A service door, 300 × 488 mm and 4 mm thick, closes an opening 0.6 mm larger all round in the plastic back wall of a cart. The frame sits behind that wall and gives the door its seat. From the door's centre, the door has two M3 screws at (±51, −234) and two 10 mm magnets flush in its back at (±110, 183). With the screws out, a push on the door's top 50 mm must tip its foot outward. Equipment shelves 266 mm wide pass through. The wall is flat to at least 158 mm each side of the centre. 200 a year, indoors.

The magnets need iron to pull on and the screws need a thread, so the frame is steel: 3 mm S235, laser-cut, zinc-plated, and bonded behind the wall. Six pitches of M3 fit in that thickness.

The top bar runs from 172 to 194 mm above the centre, with the magnets on its middle line. It stops 50 mm below the door's top edge. That edge is the pivot: a push above it swings the foot out against the magnets.

The clear width is 276 mm, 5 mm more than the shelf on each side. Outside, the frame is 306 mm wide and stays on the flat part of the wall. This leaves a bond only 2.4 mm wide along each side. The foot laps 6.4 mm, and the bond needs a pull test.

The part in FreeCAD (millimetres):

```python
"""Door frame. Bonded behind the opening. It ends below the door's top edge: a push there tips the door's foot out"""

import FreeCAD as App
import Part
from FreeCAD import Vector

DOOR_W = 300
DOOR_H = 488
DOOR_R = 10
DOOR_SCREW_X = 51
DOOR_SCREW_UP = 10
DOOR_FREE = 50
FRAME_T, FRAME_LAP, FRAME_IN = 3, (3, 7), (12, 22)


def rod(diameter, z0, z1, at=(0, 0)):
    return Part.makeCylinder(diameter / 2, z1 - z0, Vector(at[0], at[1], z0))


def slab(width, length, radius, z0, z1, at=(0, 0)):
    corner = Vector(at[0] - width / 2, at[1] - length / 2, z0)
    box = Part.makeBox(width, length, z1 - z0, corner)
    upright = [e for e in box.Edges if e.BoundBox.ZLength > (z1 - z0) / 2]
    return box.makeFillet(radius, upright)


DOOR_SCREWS = [(x, DOOR_SCREW_UP - DOOR_H / 2) for x in (-DOOR_SCREW_X, DOOR_SCREW_X)]

frame = slab(DOOR_W + 2 * FRAME_LAP[0], DOOR_H + FRAME_LAP[1] - DOOR_FREE, DOOR_R, 0, FRAME_T, (0, -(FRAME_LAP[1] + DOOR_FREE) / 2))
frame = frame.cut(slab(DOOR_W - 2 * FRAME_IN[0], DOOR_H - 2 * FRAME_IN[1] - DOOR_FREE, DOOR_R, 0, FRAME_T, (0, -DOOR_FREE / 2)))
frame = frame.cut([rod(3, 0, FRAME_T, at) for at in DOOR_SCREWS])

result = frame
Part.show(result)
```
